A small plate is wanted that clamps two carbon rods against a block, so that the block cannot slide along them. The rods are 1 mm thick, 7 mm apart and parallel, and stand 0.15 mm proud of the block between them. The block is 9.4 mm wide across the rods and 6.6 mm long. Other parts meet the block at both ends, so the plate must not overhang that length. One M1.4 screw with a 2.5 mm head enters the block at its centre. The clamp must press with about 15 N, to resist a 5.6 N push along the rods in a small indoor walking robot. It is removed whenever a muscle is changed. Forty are needed a year.

The plate acts as a short beam: the screw pulls at the middle and the rods push back, 7 mm apart. At 15 N the bending moment is 15 × 7 / 4 = 26 N mm. With a thickness of 1.4 mm and 4.9 mm of material beside the hole, that is 16 MPa, which printed resin carries. It bows by only about 0.03 mm, so it never touches the block between the rods, and the whole force stays on them.

It measures 9 × 6.4 mm, 0.1 mm short of the block at each end. Two corners have a radius of 1 mm and the other two 3.2 mm, which still leaves about 5.5 mm of bearing on each rod. The screw hole is 1.5 mm, and the outer edge has a 0.3 mm chamfer. It prints flat.

CAD program (FreeCAD, mm):

```python
"""Stop cap."""

import FreeCAD as App
import Part
from FreeCAD import Vector

PLAY = 0.2                          # the cap is this much shorter than the block
LEAD_IN = 0.3
SCREW_CLEAR = 1.5
STOP_L, STOP_CAP_T, STOP_CAP_W, STOP_CAP_R = 6.6, 1.4, 9, (1, 3.2)

length = STOP_L - PLAY
cap = Part.makeBox(STOP_CAP_W, length, STOP_CAP_T,
                   Vector(-STOP_CAP_W / 2, -length / 2, 0))

# upright corner edges, front pair then back pair
for end, radius in zip((-length / 2, length / 2), STOP_CAP_R):
    corners = [e for e in cap.Edges
               if abs(e.CenterOfMass.z - STOP_CAP_T / 2) < 1e-5
               and abs(e.CenterOfMass.y - end) < 1e-5]
    cap = cap.makeFillet(radius, corners)

# lead-in around the top
rim = [e for e in cap.Edges if abs(e.CenterOfMass.z - STOP_CAP_T) < 1e-5]
cap = cap.makeChamfer(LEAD_IN, rim)

cap = cap.cut(Part.makeCylinder(SCREW_CLEAR / 2, STOP_CAP_T + 2, Vector(0, 0, -1)))

result = cap
Part.show(result)
```
